Inside the wrist of an indicator arm, a rod has to press on a ball without marking it. Your part goes between the two.

From the ball's centre, with the arm upward: the ball is 13.9 mm across and has a flat, 1.9 mm wide, on its crown when the stud is straight. The rod is 6 mm thick, with a flat end chamfered by 0.4 mm, and its end stands at 9.5 mm when locked. A fixed face lies at 10 mm, round the rod. The bore around your part is 13.2 mm from 8 mm up, and 14 mm or more below that.

The ball's neck, 8 mm thick, folds sideways to 92°, and your part must stay clear of it. The rod presses with 2.4 kN. The ball is hardened steel, and it slides on your part whenever the arm is loose. The joint isn't sealed. Make 4,000 a year.

The ball needs a broad seat, so the underside is a dish of the ball's own radius, 6.95 mm. A folded neck rises by 2°, and under the cup's edge it reaches 4.2 mm above the ball's centre. The cup therefore ends at 5 mm, where the dish is 9.7 mm across.

Its top is at 9.5 mm, so the cup is 4.5 mm high, with 2.5 mm of steel above the ball and 0.5 mm of free travel to the fixed face. The outside is 13 mm, which slides in the 13.2 mm bore.

A 3.5 mm hole through the middle clears the ball's flat when the stud is straight. The rod's end still bears on a ring from 3.5 to 5.2 mm, 11.6 mm², at 2,400 / 11.6 = 207 MPa.

Since the ball is hard and slides here, the cup is C45, turned, hardened and ground. Its outer edges are chamfered by 0.4 mm.

The model, in CadQuery:

```python
"""Upper cup."""

import cadquery as cq

EDGE = 0.4
UPPER = dict(bore=14, floor=10, cup=4.5, room=13.2)
BALL_PLAY = 0.1
CUP_PLAY = 0.2
CUP_ROOM = 0.5
CUP_HOLE = 3.5
s = UPPER

result = (
    cq.Workplane("XY", origin=(0, 0, s["floor"] - CUP_ROOM))
    .circle((s["room"] - CUP_PLAY) / 2)
    .extrude(-s["cup"])
    .edges("%CIRCLE")
    .chamfer(EDGE)
    .cut(cq.Workplane("XY").sphere((s["bore"] - BALL_PLAY) / 2))
    .faces(">Z")
    .workplane()
    .hole(CUP_HOLE)
)
```
